A steel rack for car doors has an outer frame of 1,650 x 1,510 mm, and this is its long side. Two end members, 1,510 mm long over all, meet it at right angles in the corners. Measured from the rack's middle, its outer face lies at 755 mm, and five grid bars, 40 mm square, butt against its inner face at 695. They stand at 0, 272 and 544 mm to either side of the centre, with their undersides level with the side's own. Feet under the corners hold it off the floor, and fork-lifts pick it up and bump it. Rack and doors weigh about 130 kg; assume that half rests on the middle of one side. The finish is paint. Two to a rack makes 2,000 a year.

For a straight member that gets welded and bumped, rectangular S235 tube is the cheapest sound choice: sawn to length, with no other machining. A closed section also resists twisting when a fork lifts one edge.

The faces at 755 and 695 mm set the width at 60 mm. I take 50 mm for the height and a 3 mm wall. Half the load is 640 N at mid-span. Over the full 1.65 m that bends the tube with 640 x 1.65 / 4 = 264 N m. The section modulus is about 9,100 mm³, so the stress is under 30 MPa, and the sag a little over 1 mm. The wall is chosen more for dents and easy welding than for strength.

Both ends are mitred at 45°, leaving 1,650 mm on the outer edge and 1,530 on the inner. The corner welds then close the tubes, with no open ends to cap and no water let in.

The model, in CadQuery:

```python
"""Rack side. The origin is the tube's own middle, 725 mm out from the rack's; the outer face looks toward -y, and z is up."""

import cadquery as cq

RACK_X = 1650
RIM = (60, 50, 3)

section = RIM
length = RACK_X

width, height, wall = section

bore = (
    cq.Workplane("XY")
    .box(length, width - 2 * wall, height - 2 * wall)
    .edges("|X")
    .fillet(wall)
)
mitre = (
    cq.Workplane("XY")
    .polyline([
        (-length / 2 - 1, -width / 2 - 1),
        (length / 2 + 1, -width / 2 - 1),
        (0, (length - width) / 2),
    ])
    .close()
    .extrude(height, both=True)
)
bar = (
    cq.Workplane("XY")
    .box(length, width, height)
    .edges("|X")
    .fillet(2 * wall)
    .cut(bore)
    .intersect(mitre)
)

result = bar
```
